At each end of a delta robot's rods a steel ball turns in a replaceable lining. Design that lining. Datum: the ball's centre, with the mouth facing +z.

- Ball: Ø21.94, polished, on a stud with a Ø12 neck that leaves through the mouth and swings 38° to any side.
- Holder: a Ø26 hemispherical seat, continued as a straight Ø26 bore to z = +3. Behind it a Ø8 hole runs through to the holder's back at z = −15.
- Springs press the ball in with about 200 N. The rod's force acts across the mouth, up to 1,000 N.
- No grease: the hall is full of carton fibre.
- It must stay put in service, yet come out on site with a punch.
- 480 a year.

Running dry against polished steel suggests acetal, turned from bar: at 480 a year it needs no mould. Boring, turning the back and parting off happen in one chucking, which keeps the inner and outer spheres concentric.

The wall is 2 mm, between the Ø22 inside and the Ø26 seat. Both surfaces run straight for 3 mm past the ball's centre, so the sideways force meets a wall and not a feathered rim. Half the ball projects π × 11²/2 = 190 mm², so 1,000 N gives at least 5.3 MPa, and more where the load gathers near the ball's middle. At 38° of swing the rim clears the Ø12 neck by 1 mm, so the neck can blend into the ball only with a small radius.

A peg behind, 8.08 mm in diameter, presses into the holder's Ø8 hole. It ends at z = −14.3, just below the holder's back, where a punch can drive it out. A 5 mm hole runs through the peg. Wear life remains to be tested.

The model, in CadQuery:

```python
"""Ball cup."""

import math
import cadquery as cq

EDGE = 0.3  # broken edge
BALL = 22
CUP_D, CUP_PEG, CUP_PEG_END, CUP_HOLE, CUP_PRESS = 26, 8, 14.3, 5, 0.08
CUP_SKIRT = 3  # cup and holder both reach past the ball's middle, so that the rod's force bears on a straight wall with metal behind it

PEG_R = (CUP_PEG + CUP_PRESS) / 2
ARC_MID = math.sqrt(0.5)  # both arcs pass 45 degrees below the ball's middle

cup = (
    cq.Workplane("XZ")
    # outside
    .moveTo(PEG_R - 0.3, -CUP_PEG_END)
    .lineTo(PEG_R, 0.3 - CUP_PEG_END)
    .lineTo(PEG_R, -math.sqrt((CUP_D / 2) ** 2 - PEG_R**2))
    .threePointArc((CUP_D / 2 * ARC_MID, -CUP_D / 2 * ARC_MID), (CUP_D / 2, 0))
    .lineTo(CUP_D / 2, CUP_SKIRT)
    # inside
    .lineTo(BALL / 2 + EDGE, CUP_SKIRT)
    .lineTo(BALL / 2, CUP_SKIRT - EDGE)
    .lineTo(BALL / 2, 0)
    .threePointArc(
        (BALL / 2 * ARC_MID, -BALL / 2 * ARC_MID),
        (CUP_HOLE / 2, -math.sqrt((BALL / 2) ** 2 - (CUP_HOLE / 2) ** 2)),
    )
    .lineTo(CUP_HOLE / 2, -CUP_PEG_END)
    .close()
    .revolve(360, (0, 0, 0), (0, 1, 0))
)

result = cup
```
